- Two links of a robot share one M3 pin. This part holds them apart and carries the pin's clamp past a ball bearing.
- Datum: the end face of the first link's clamped stack.
- The second link's middle is 11 mm away. A sleeve from its far side ends there, and the two must meet.
- The bearing's inner ring has a 4 mm bore and is 4.8 mm outside. It starts 5.4 mm from the datum and is 2.5 mm wide. It is to be bonded where it settles, not clamped.
- The outer ring, 6.2 mm in the bore, turns and mustn't be touched.
- The pin is drawn to 500 N.
- Only one is made.

One turned piece does both jobs: a thick part fills the gap between the links, and a thin sleeve runs on through the bearing. A separate spacer and sleeve would add a joint and a loose part on the pin.

The thick part is 5.25 mm long, so it stops 0.15 mm short of the inner ring and can't load the balls. At 5 mm across it clears the turning outer ring. The sleeve is 3.97 mm across, a slip fit for retaining compound, and 5.75 mm long, which brings the total to 11 mm.

The bore is 3.1 mm for the pin. At the sleeve's end, after a 0.1 mm chamfer, 3.6 mm² carry the 500 N, or 140 MPa. Drawn brass bears that, and it turns cleanly to such a thin wall. A countersink at the thick end eases the pin in.

CAD program (FreeCAD, mm):

```python
"""Elbow spacer. Z = 0 is the sleeve's end, in the middle of the second link; the datum is the thick part's end face, at Z = 11."""

import FreeCAD as App
import Part
from FreeCAD import Vector

M3_CLOSE = 3.1
LEAD_IN = 0.3
TUBE = 10
BEARING_BORE = 4
FLANGE = 0.6
SEAT = TUBE + 2 * FLANGE
END_PLAY = 0.3  # over both bearings; takes up the link's width tolerance of 0.25
SLEEVE_D = BEARING_BORE - 0.03
SLEEVE_FLANGE_D = 5
SLEEVE_EDGE = 0.1
SLEEVE = (SEAT + END_PLAY) / 2  # under its flange
ARM_Y = 11
ELBOW_SPACER = ARM_Y - SLEEVE  # length of the thick part
flange = ELBOW_SPACER

sleeve = Part.makeCylinder(SLEEVE_D / 2, SLEEVE)
sleeve = sleeve.makeChamfer(SLEEVE_EDGE, [e for e in sleeve.Edges if e.CenterOfMass.z < 0.001])
sleeve = sleeve.fuse(Part.makeCylinder(SLEEVE_FLANGE_D / 2, flange, Vector(0, 0, SLEEVE))).removeSplitter()
sleeve = sleeve.cut(Part.makeCylinder(M3_CLOSE / 2, SLEEVE + flange + 2, Vector(0, 0, -1)))
sleeve = sleeve.cut(
    Part.makeCone(M3_CLOSE / 2, M3_CLOSE / 2 + LEAD_IN, LEAD_IN, Vector(0, 0, SLEEVE + flange - LEAD_IN))
)

result = sleeve
Part.show(result)
```
